A 7.4 kg soccer robot falls on its back several times a match, and a stop button 27 mm high and computer plugs stand out there. Two of these guards, one near each edge of the back, must meet the ground first; two are needed a year. Each is held by three M3 screws in line, at heights 0, 75 and 150 from the lowest. The upper two find threads in the 3 mm back plate; the lowest passes it into a deck edge behind. A battery door reaches up to 14 below the lowest screw, the torso's top is 172 above it, and the torso's side is 6 outward of the screws.

The button sets the depth: at 32 mm the rib stands 5 mm beyond it, so the ground reaches the rib first. Its width of 10 mm keeps it inside the torso's side, and its length of 180 covers all three screws while staying 1 mm above the battery door.

PETG bends before it breaks, and printing suits two pieces a year. I print the rib lying on its side, so that the beads run round the openings and a blow doesn't pull layers apart. Six slots, 20 × 13, leave webs of nearly 6 mm and a 6 mm strip at front and back; they save material and let the rib give a little. The screws sit at the bottom of 6.4 mm bores, on a floor of 3 mm, so their heads stay far from the ground. The outer corners are rounded, and near the top the outer face leans in by 7 mm.

CAD program (build123d, mm):

```python
"""Bumper."""

from collections import namedtuple
from functools import cache
from build123d import *

X = Vector(1, 0, 0)
UP = (Align.CENTER, Align.CENTER, Align.MIN)
CLEAR_M3 = 3.4
CBORE_M3 = 6.4
EDGE_DEPTH = 9
DECK_T = 6
CORNER_X = 74
Deck = namedtuple("Deck", "z side front back")  # underside, and its screws: y in the side plates, x in front and back
BOARD_RAIL = Deck(114, (-14, 52), (CORNER_X,), (CORNER_X,))
BUMPER_W, BUMPER_D, BUMPER_Z0, BUMPER_Z1, BUMPER_RAMP, BUMPER_FLOOR = 10, 32, 104, 284, 7, 3  # two ribs on the back
BUMPER_ZS = (BOARD_RAIL.z + DECK_T / 2, 192, 267)  # their screws; the lowest goes on into the board rail


def edge_holes(points, way, d, depth=EDGE_DEPTH):
    """Holes that start at the points and run along way, in the open part."""
    with Locations(*[Plane(p, z_dir=way).location for p in points]):
        Cylinder(d / 2, depth, align=UP, mode=Mode.SUBTRACT)


@cache
def make_bumper():
    """A rib that takes a fall on the back, 5 clear of the stop button; it lies on its side, x pointing backward from the back plate.
    y is the height above the robot's hip axes, so the lowest screw lies at y = 117."""
    with BuildPart() as bumper:
        with BuildSketch() as outline:
            Polygon((0, BUMPER_Z0), (BUMPER_D, BUMPER_Z0), (BUMPER_D, BUMPER_Z1 - 2 * BUMPER_RAMP), (BUMPER_D - BUMPER_RAMP, BUMPER_Z1), (0, BUMPER_Z1), align=None)
            fillet(outline.vertices().filter_by(lambda v: v.X > 0), 6)
            for low, high in zip(BUMPER_ZS, BUMPER_ZS[1:]):
                for k in range(3):
                    with Locations((BUMPER_D / 2, low + (high - low) * (k + 1) / 4)):
                        SlotOverall(BUMPER_D - 12, 13, mode=Mode.SUBTRACT)
        extrude(amount=BUMPER_W / 2, both=True)
        edge_holes([(0, z, 0) for z in BUMPER_ZS], X, CLEAR_M3)
        edge_holes([(BUMPER_FLOOR, z, 0) for z in BUMPER_ZS], X, CBORE_M3, BUMPER_D)
    return bumper.part


result = make_bumper()
```
